On a heavy caster, four wheels share one 50 mm axle, and a nut clamps their bearings and two fork legs into one stack. Rings are needed to keep the wheels off the legs and off each other.

- Seven gaps per axle, each 8 mm long. They lie between bearing inner rings, between ring and leg, and at both ends of the axle.
- The inner rings are 69 mm outside, with a 1.5 mm chamfer at the bore. The rubber seal begins just beyond 69 mm and must not be touched.
- The nut presses on the last ring with a face 56 mm outside.
- End thrust up to 70 kN when the caster is dragged sideways.
- The rings slide on by hand during assembly.
- Wet, gritty floor level.
- 560 pieces a year, all alike.

The ring may press only on the bearing's inner race. I make it 64 outside, which stays 2.5 mm inside the seal's edge all round. The bore is 50.2, so it slides over the axle without rattling far off centre.

With 0.5 chamfers and the race's own chamfer taken off, contact runs from 53 to 63 mm diameter, 911 mm². The full 70 kN then gives 77 MPa. The nut's face is narrower: it meets the last ring only from 51.2 to 56 mm, 404 mm², where 70 kN would give 173 MPa. S235 yields at 235 MPa, so there's still no reason to harden it.

It is turned from tube, which wastes little and makes the faces square to the bore. That matters, because a ring out of square would tilt the bearings when the nut is tightened. The length is 8 in all seven places, so nobody can mix them up. Zinc plating keeps it from rusting onto the axle.

The model, in CadQuery:

```python
"""Axle spacer."""

import cadquery as cq

BALL_D = 50
SPACER_OD = 64
SPACER_L = 8

outside = SPACER_OD
bore = BALL_D + 0.2
length = SPACER_L
lead = 0.5

result = (
    cq.Workplane("XY")
    .circle(outside / 2)
    .circle(bore / 2)
    .extrude(length)
    .edges("%CIRCLE")
    .chamfer(lead)
)
```
